Two handle stations on a steel switch box each need a bearing that passes the handle's turn through the wall. Measure from the wall's outside face.
- The wall has a laser-cut hole of 34. Wall and thrust washers together are 5.5 thick at both stations; the thinnest wall is 2.5.
- Inside, a lever is clamped to this part and bears on the washers. It has holes for two M5 screws 24 apart and a 6.6 hole on the axis.
- Outside, a pointer and a bracket share the same two screws. They must stand at least 1.5 off the paint.
- The removable handle is held by one M6 screw on the axis, driven from outside with the box shut.
- End play 0.3 to 0.5 in total; travel 35 degrees, without lubrication.
- A 150 N yank on the handle, 161 from the axis, with 175 N at right angles from the lever, gives 230 N across the bearing in mid-travel. At the ON stop, which meets the lever 52 below the axis and pushes the same way as the hand, it gives up to 150 + 150 x 161 / 52 = 614 N.
- Quantity: 4,000 a year.

The bearing runs dry against the cut edge of a steel sheet, so it is brass, which doesn't seize on steel. C360 also turns and taps easily. The part is turned from bar, then drilled.

The journal is 33.7 in the 34 hole. At 230 N on the 2.5 mm wall the mean pressure is 230 / (33.7 x 2.5) = 2.7 MPa. At the ON stop it is up to 614 / (33.7 x 2.5) = 7.3 MPa, still far below the yield stress of brass, and the hub is then at rest. The journal is 5.9 long against a pack of 5.5, so the screws can clamp the lever hard on its end and still leave 0.4 mm of end play.

The 38 mm flange overlaps the hole by 2 mm all round and keeps the hub from passing inward. It is 1.5 thick, which holds the pointer off the paint.

Two 5.2 mm holes, 24 apart, pass the M5 screws closely. The centre is tapped M6 through the full 7.4 mm, so the handle's screw needs no nut inside the box.

CAD program (CadQuery, mm):

```python
"""Hub. z = 0 is the flange's inner face, 0.2 outside the wall's outside face at mid-play; +z points out of the box."""

import cadquery as cq

STRAP = 2.5
HUB_D, HUB_FLANGE_D, HUB_FLANGE, HUB_SCREWS, HUB_HOLE = 34, 38, 1.5, 24, 5.2
PLAY, RUNNING = 0.2, 0.3  # along an axis; on a journal in a cut hole
THRUST_T = 1.5
LEVER_IN = STRAP + 2 * THRUST_T + PLAY  # from a wall's outside to the levers behind it

hub = (
    cq.Workplane("XY")
    .circle(HUB_FLANGE_D / 2)
    .extrude(HUB_FLANGE)
    .faces("<Z")
    .workplane()
    .circle((HUB_D - RUNNING) / 2)
    .extrude(LEVER_IN + PLAY)
    .faces("<Z")
    .edges()
    .chamfer(0.5)
    .faces(">Z")
    .workplane(origin=(0, 0, 0))
    .hole(6)  # tapped for the handle's centre screw
    .pushPoints([(-HUB_SCREWS / 2, 0), (HUB_SCREWS / 2, 0)])
    .hole(HUB_HOLE)
)

result = hub
```
